- Stops an encoder's body from turning, yet lets it follow the motor shaft on which it rides.
- Datum: motor axis, and the encoder's seat, which faces the motor.
- Encoder: M3 screws at (±24.5, ±4.5) mm, heads 5.6 mm across on the motor side. A boss 28 mm across reaches 9 mm from the seat toward the motor.
- Motor casting: M3 screws at (±4.5, ±35.5) mm, on bosses that face away from the motor and start 31.8 mm from the axis. Their faces lie one thickness of this part from the encoder's seat.
- Room: 15 mm toward the motor.
- Motion: about 0.2 mm along the axis from heat, and a few hundredths across it at every turn, up to 5,000 rpm.
- Any twist is read as a false angle.
- 5,000 a year.

It has to be stiff in one direction and soft in the others, which suits thin leaves. Two pairs stand at right angles on a common frame. One pair goes to the encoder and bends for movement in x; the other goes to the casting and bends for movement in y. Twist loads all four in their own plane, where they are stiff. I estimate 700 N m/rad about the axis, 95 N/mm across it and 4 N/mm along it, to be tested. Heat growth of 0.2 mm then puts only 0.8 N on the encoder's bearings.

The sheet is 0.3 mm spring-hard 301, stamped flat and then bent, so nothing is riveted or welded. Leaves are 16 mm wide, and the whole part is 8 mm high.

The encoder's leaves stand 20 mm from the axis, so the bend ends just short of the screw heads. The others stand at 30.5 mm, clear of the bosses. The frame's four bars are 4 mm wide, and its window clears the 28 mm boss by at least 0.7 mm.

CAD program (FreeCAD, mm):

```python
"""Encoder coupling. Two pairs of leaves at right angles stand up from a frame: 95 N/mm across the axis, 4 N/mm along it, 700 N m/rad about it.

z = 0 is the frame's face on the motor side, and z runs toward the encoder, whose seat is at z = 8."""

import math
import FreeCAD as App
import Part
from FreeCAD import Vector

M3_CLEAR = 3.3
ENCODER_BOSS_D = 28
COUPLING_T, COUPLING_H, COUPLING_BEND_R, COUPLING_BAR = 0.3, 8, 1.2, 4
LEAF_W, LEAF_ROOT, FOOT_HOLES, FOOT_END, FOOT_R = 16, 1, 9, 3.5, 2
BODY_LEAF, SHIELD_LEAF = (20, 24.5), (30.5, 35.5)  # from the axis to a leaf, and to the screws in its foot


def corners(x, y):
    return [(x, y), (-x, y), (-x, -y), (x, -y)]


def upright_edges(shape):
    return [e for e in shape.Edges if abs(e.BoundBox.ZLength - e.Length) < 1e-3]


def rounded_outline(points):
    """A face in the XZ plane through (x, z, corner radius) points."""
    places = [Vector(x, 0, z) for x, z, radius in points]
    bends = []
    for i, (x, z, radius) in enumerate(points):
        p = places[i]
        if radius == 0:
            bends.append((p, p, p))
            continue
        back = (places[i - 1] - p).normalize()
        ahead = (places[(i + 1) % len(places)] - p).normalize()
        half = back.getAngle(ahead) / 2
        reach = radius / math.tan(half)
        middle = p + (back + ahead).normalize() * (radius / math.sin(half) - radius)
        bends.append((p + back * reach, middle, p + ahead * reach))
    edges = []
    for i, (start, middle, end) in enumerate(bends):
        edges.append(Part.LineSegment(bends[i - 1][2], start).toShape())
        if points[i][2] > 0:
            edges.append(Part.Arc(start, middle, end).toShape())
    return Part.Face(Part.Wire(edges))


COUPLING_SCREWS = corners(BODY_LEAF[1], FOOT_HOLES / 2)
COUPLING_TABS = corners(FOOT_HOLES / 2, SHIELD_LEAF[1])
LEAVES = [(BODY_LEAF, 0), (SHIELD_LEAF, 90), (BODY_LEAF, 180), (SHIELD_LEAF, 270)]


def coupling_frame():
    """Four bars between the roots of the leaves, round the encoder's boss."""
    x, y = (leaf[0] - COUPLING_BEND_R - LEAF_ROOT for leaf in (BODY_LEAF, SHIELD_LEAF))
    outline = [Vector(sx * a, sy * b, 0) for sx, sy in corners(1, 1) for a, b in [(x, LEAF_W / 2), (LEAF_W / 2, y)][:: sx * sy]]
    frame = Part.Face(Part.makePolygon(outline + outline[:1]))
    up = Vector(0, 0, COUPLING_T)
    window = frame.makeOffset2D(-COUPLING_BAR, 2).extrude(up)
    # the quarter turn keeps the cylinder's seam inside the window
    boss = Part.makeCylinder(ENCODER_BOSS_D / 2 + 0.7, COUPLING_T).rotated(Vector(0, 0, 0), Vector(0, 0, 1), 90)
    window = window.fuse(boss).removeSplitter()
    window = window.makeFillet(1.5, upright_edges(window))
    return frame.extrude(up).cut(window)


t, high, tight, wide = COUPLING_T, COUPLING_H, COUPLING_BEND_R, COUPLING_BEND_R + COUPLING_T
leaves = []
for (leaf, screws), angle in LEAVES:
    root, tip = leaf - tight - LEAF_ROOT, screws + FOOT_END
    section = [(root, 0, 0), (leaf + t, 0, wide), (leaf + t, high - t, tight), (tip, high - t, 0), (tip, high, 0), (leaf, high, wide), (leaf, t, tight), (root, t, 0)]
    strip = rounded_outline(section).translated(Vector(0, -LEAF_W / 2, 0)).extrude(Vector(0, LEAF_W, 0))
    leaves.append(strip.rotated(Vector(0, 0, 0), Vector(0, 0, 1), angle))
coupling = coupling_frame().multiFuse(leaves).removeSplitter()
coupling = coupling.makeFillet(FOOT_R, [e for e in upright_edges(coupling) if e.CenterOfMass.z > high - t])
holes = [Part.makeCylinder(M3_CLEAR / 2, high + 2, Vector(x, y, -1)) for x, y in COUPLING_SCREWS + COUPLING_TABS]
coupling = coupling.cut(holes)

result = coupling
Part.show(result)
```
